A coupling is wanted between a small gearmotor and the track sprocket of a teaching robot. Measured outward from the gearbox face, the motor shaft ends at 9.0; it is 5.4 across with flats 3.7 apart, which begin at 0.7, and a bearing collar stands 0.5 proud around it. The sprocket's inner ring has its near face at 20.25. Through that ring comes a square spigot, 7 mm at its root at 22.45, with 1.2 corners, narrowing by 0.6 degrees a side to its end at 10.9. One 2.2 screw along the axis pulls everything toward the motor. The joint passes 0.05 N m both ways without play and carries 10.5 N sideways at 35 out. Make 6,000 a year.

It needs two shaped sockets back to back, which a mould gives directly and a lathe doesn't, so it is moulded in ABS. It runs 19.55 long, from 0.7 off the gearbox, clear of the collar, to the ring's face.

I use the draft that the mould needs as the fit. The flat-sided socket is 8.3 deep. At its bottom it is 0.08 smaller than the shaft, at its mouth about 0.09 larger, so it starts easily and wedges on the shaft's tip. The square socket follows the spigot's taper, 0.04 tighter, and is 0.3 deeper than the spigot reaches, so the screw always draws the taper home before anything bottoms.

A floor of 1.6 parts the sockets, with a 2.4 hole for the screw. The outside is 12.4, tapering to 12.0, which leaves about 1.6 of wall at the square's corners. Both mouths have 0.4 lead-ins.

The model, in build123d:

```python
"""Drive hub. z points outward, away from the motor, and starts at the hub's near end, 0.7 off the gearbox face."""

import math
from build123d import *

window_at = 29.05
track_edge = 82.2
draft = 0.6
tooth_thick = 2.2
spigot_side = 7
spigot_round = 1.2
drive_grip, lead_in = 0.04, 0.4  # the spigot is so much larger than its sockets, and the shaft's tip on each side
hub_d, hub_gap = 12.4, 0.7
hub_floor, hub_hole = 1.6, 2.4
gearbox_x = 22.5
gearbox_width = 18.6
shaft_d, shaft_flats, shaft_end = 5.4, 3.7, 18.3
lean = math.tan(math.radians(draft))
gearbox_face = gearbox_x + gearbox_width / 2
inner_ring_x = track_edge - window_at - tooth_thick / 2
hub_length = inner_ring_x - gearbox_face - hub_gap
hub_socket = gearbox_x + shaft_end - gearbox_face - hub_gap
spigot_room = tooth_thick + hub_length - hub_socket - hub_floor
UP = (Align.CENTER, Align.CENTER, Align.MIN)


class Round(BasePartObject):
    """A cylinder of diameter d between two values along z, or along another axis."""

    def __init__(self, d, start, end, along=(0, 0, 1), mode=Mode.ADD):
        super().__init__(Solid.make_cylinder(d / 2, abs(end - start), Plane(Vector(along) * min(start, end), z_dir=along)), mode=mode)


def square_taper(top, start, end, less=0.0):
    """The sprocket's square spigot with its root at the height top, from start to end under the root, and thinner by less."""
    with BuildPart() as taper:
        for depth in (start, end):
            thinner = less + 2 * depth * lean
            with BuildSketch(Plane.XY.offset(top - depth)):
                RectangleRounded(spigot_side - thinner, spigot_side - thinner, spigot_round - thinner / 2)
        loft()
    return taper.part


with BuildPart() as hub:
    Cone(hub_d / 2, hub_d / 2 - hub_length * lean, hub_length, align=UP)
    with BuildSketch(Plane.XY.offset(hub_socket)):  # the TT motor's 5.4 x 3.7 double-flat shaft wedges in the socket's draft
        Circle(shaft_d / 2 - drive_grip)
        Rectangle(shaft_flats - 2 * drive_grip, hub_d, mode=Mode.INTERSECT)
    extrude(amount=-hub_socket, taper=-draft, mode=Mode.SUBTRACT)
    add(square_taper(hub_length + tooth_thick, tooth_thick, spigot_room, drive_grip), mode=Mode.SUBTRACT)  # socket for the sprocket
    for end in (0, -1):
        chamfer(hub.faces().sort_by(Axis.Z)[end].inner_wires()[0].edges(), lead_in)
    Round(hub_hole, 0, hub_length, mode=Mode.SUBTRACT)

result = hub.part
```
